Around the foot of a robot arm's plastic hood runs an open strip of metal rim, and this part covers it and keeps the hood's foot in place. With x along the arm from the elbow axis, the rim's outline has a radius of 53.5 mm at the tail, with two ears of 7 mm radius about (-51.5, ±21.7) mm, is 125 mm wide at x = 70, and ends in a 48 mm radius about x = 200; between the ears it is cut back to x = -51.5 over a width of 46 mm, with 4 mm corners. The hood stands 3.8 mm inside the outline. At the nose its round tower has a radius of 40 mm about x = 200, and the hood's sides bevel in to it from (195, ±45.1) to (201.5, ±38.8) mm. M3 threads lie at (-50, ±24.5) and (207, ±43.3) mm, a bracket 37 mm wide steps out across the tail, and the temperature runs from 10 to 35 °C; 1,000 are needed a year.

A long, thin frame that follows a curved outline is a natural moulding, and at 1,000 a year a simple two-part mould is justified. ABS V0 takes colour in the material, so it needs no paint.

The trim is 4.5 mm high and flush with the rim outside. Inside, it leaves the hood 0.3 mm, so it is about 3.5 mm wide along the sides and 7.7 mm at the nose. That wide part is cored from below with a groove 2 mm deep, so that it doesn't sink as it cools. The frame is open for 39 mm at the tail, where the bracket steps out.

The screws are 257 mm apart lengthwise. Over 25 K, ABS grows about 0.5 mm on that length, and moulding shrinkage varies too. The two tail holes are round, 3.4 mm, and locate the trim. The two at the nose are slots 4.8 mm long, hidden under the screw heads. Together they take up ±1.1 mm.

The part in CadQuery (millimetres):

```python
"""Trim. z counts from the table; the trim lies on the metal rim, at z = 237."""

import math
import cadquery as cq

LINK = 200
CLEAR = {3: 3.4, 4: 4.5, 5: 5.5, 6: 6.6, 8: 9}
CAST_DRAFT = 2
TRAY_TOP = 237
TRIM_T = 4.5
TAIL_R, NOSE_R = 53.5, 48
BULGE_X, BULGE_W, BULGE_R = 70, 62.5, 146
EAR, EAR_R = (-51.5, 21.7), 7
NOTCH_X = -51.5
NOTCH_HALF = 23
NOTCH_R = 4
SILL_HALF = 19.5
TRIM_SCREWS = [(-50, -24.5), (-50, 24.5), (207, -43.3), (207, 43.3)]
TRIM_SLOT, TRIM_PIN_DRAFT = 4.8, 0.6  # the tail's screws locate the trim; slots under the heads at the nose take up its shrinkage and growth
HOOD_INSET = 3.8
HOOD_GAP = 0.3
BEVEL_W = 5.5
FLANK_EDGE, FRONT_EDGE = (129, 193.5, 195), (136, 200, 201.5)  # x along the hood's edges at the two sides of its bevel; the last of each is at its foot
TOWER_FOOT = ((150, 32), (200, 40))


def sin(angle):
    return math.sin(math.radians(angle))


def cos(angle):
    return math.cos(math.radians(angle))


def tan(angle):
    return math.tan(math.radians(angle))


def polar(radius, angle, centre=(0, 0)):
    return centre[0] + radius * cos(angle), centre[1] + radius * sin(angle)


def flip(p):
    return p[0], -p[1]


def tangent(a, radius_a, b, radius_b):
    """Heading of the normal of the left-hand common tangent from circle a to circle b."""
    return math.degrees(math.atan2(b[1] - a[1], b[0] - a[0]) + math.acos((radius_a - radius_b) / math.dist(a, b)))


BULGE = (BULGE_X, BULGE_W - BULGE_R)
EAR_FLANK = tangent(EAR, EAR_R, (0, 0), TAIL_R)
REAR_FLANK = tangent((0, 0), TAIL_R, BULGE, BULGE_R)
FRONT_FLANK = tangent(BULGE, BULGE_R, (LINK, 0), NOSE_R)


def arc(radius, start, end, centre=(0, 0)):
    """Start, middle and end of an arc."""
    return [polar(radius, angle, centre) for angle in (start, (start + end) / 2, end)]


def arm_plan(z, inset, ears=False):
    """The outer arm's outline at height z; the metal rim and the trim have two ears at the tail."""
    nose = polar(NOSE_R - inset, FRONT_FLANK, (LINK, 0))
    bulge = arc(BULGE_R - inset, FRONT_FLANK, REAR_FLANK, BULGE)
    tail = arc(TAIL_R - inset, REAR_FLANK, EAR_FLANK)
    ear = arc(EAR_R - inset, EAR_FLANK, 180, EAR)
    plan = (
        cq.Workplane("XY", origin=(0, 0, z))
        .moveTo(*flip(nose))
        .threePointArc((LINK + NOSE_R - inset, 0), nose)
        .lineTo(*bulge[0])
        .threePointArc(bulge[1], bulge[2])
        .lineTo(*tail[0])
    )
    if ears:
        plan = (
            plan.threePointArc(tail[1], tail[2])
            .lineTo(*ear[0])
            .threePointArc(ear[1], ear[2])
            .lineTo(*flip(ear[2]))
            .threePointArc(flip(ear[1]), flip(ear[0]))
            .lineTo(*flip(tail[2]))
            .threePointArc(flip(tail[1]), flip(tail[0]))
        )
    else:
        plan = plan.threePointArc((inset - TAIL_R, 0), flip(tail[0]))
    return plan.lineTo(*flip(bulge[2])).threePointArc(flip(bulge[1]), flip(bulge[0])).close().val()


def trim_groove():
    """Cores out the wide nose from below."""
    radius, half, end = NOSE_R - 3.9, 3.2 / 2, 68
    inner, outer = polar(radius - half, end), polar(radius + half, end)
    tip = polar(half, end + 90, polar(radius, end))
    return (
        cq.Workplane("XY", origin=(LINK, 0, TRAY_TOP))
        .moveTo(*flip(inner))
        .threePointArc((radius - half, 0), inner)
        .threePointArc(tip, outer)
        .threePointArc((radius + half, 0), flip(outer))
        .threePointArc(flip(tip), flip(inner))
        .close()
        .extrude(2, taper=5)
    )


def flank_y(x, inset):
    return (NOSE_R - inset - (x - LINK) * cos(FRONT_FLANK)) / sin(FRONT_FLANK)


top, lean = TRAY_TOP + TRIM_T, TRIM_T * tan(CAST_DRAFT)
inset, toe = HOOD_INSET - HOOD_GAP, FLANK_EDGE[2] + HOOD_GAP
corner = [(toe, flank_y(toe, inset)), (FRONT_EDGE[2] + HOOD_GAP, flank_y(FRONT_EDGE[2], inset + BEVEL_W))]
(x0, y0), (x1, y1) = corner

# the hood stands in the opening
opening = cq.Workplane(obj=cq.Solid.makeLoft([arm_plan(TRAY_TOP, inset), arm_plan(top, inset - lean)], True))
for origin, normal in (
    ((x0, y0, TRAY_TOP), (y0 - y1, x1 - x0, -0.3)),
    ((x0, -y0, TRAY_TOP), (y0 - y1, x0 - x1, -0.3)),
    ((LINK + NOSE_R / 2, 0, TRAY_TOP), (1, 0, 0)),
):
    opening = opening.cut(cq.Workplane(cq.Plane(origin=origin, normal=normal)).rect(400, 400).extrude(100))
tower_r = TOWER_FOOT[1][1] + HOOD_GAP
opening = opening.union(
    cq.Workplane(obj=cq.Solid.makeCone(tower_r, tower_r + lean, TRIM_T, cq.Vector(LINK, 0, TRAY_TOP), cq.Vector(0, 0, 1)))
)

notch = (
    cq.Workplane("XY", origin=(NOTCH_X - 10, 0, top))
    .sketch()
    .rect(20, 2 * NOTCH_HALF)
    .vertices()
    .fillet(NOTCH_R)
    .finalize()
    .extrude(-TRIM_T, taper=CAST_DRAFT)
)
sill = cq.Workplane("XY", origin=(NOTCH_X, 0, top)).rect(24, 2 * SILL_HALF).extrude(-TRIM_T, taper=CAST_DRAFT)
holes = (
    cq.Workplane("XY", origin=(0, 0, top))
    .pushPoints(TRIM_SCREWS[:2])
    .circle(CLEAR[3] / 2)
    .extrude(-TRIM_T, taper=-TRIM_PIN_DRAFT)
)
slots = (
    cq.Workplane("XY", origin=(0, 0, top))
    .pushPoints(TRIM_SCREWS[2:])
    .slot2D(TRIM_SLOT, CLEAR[3])
    .extrude(-TRIM_T, taper=-TRIM_PIN_DRAFT)
)

trim = (
    cq.Workplane(obj=cq.Solid.makeLoft([arm_plan(TRAY_TOP, 0, True), arm_plan(top, lean, True)], True))
    .cut(opening)
    .cut(notch)
    .cut(sill)
    .cut(trim_groove())
    .cut(holes)
    .cut(slots)
)

result = trim
```
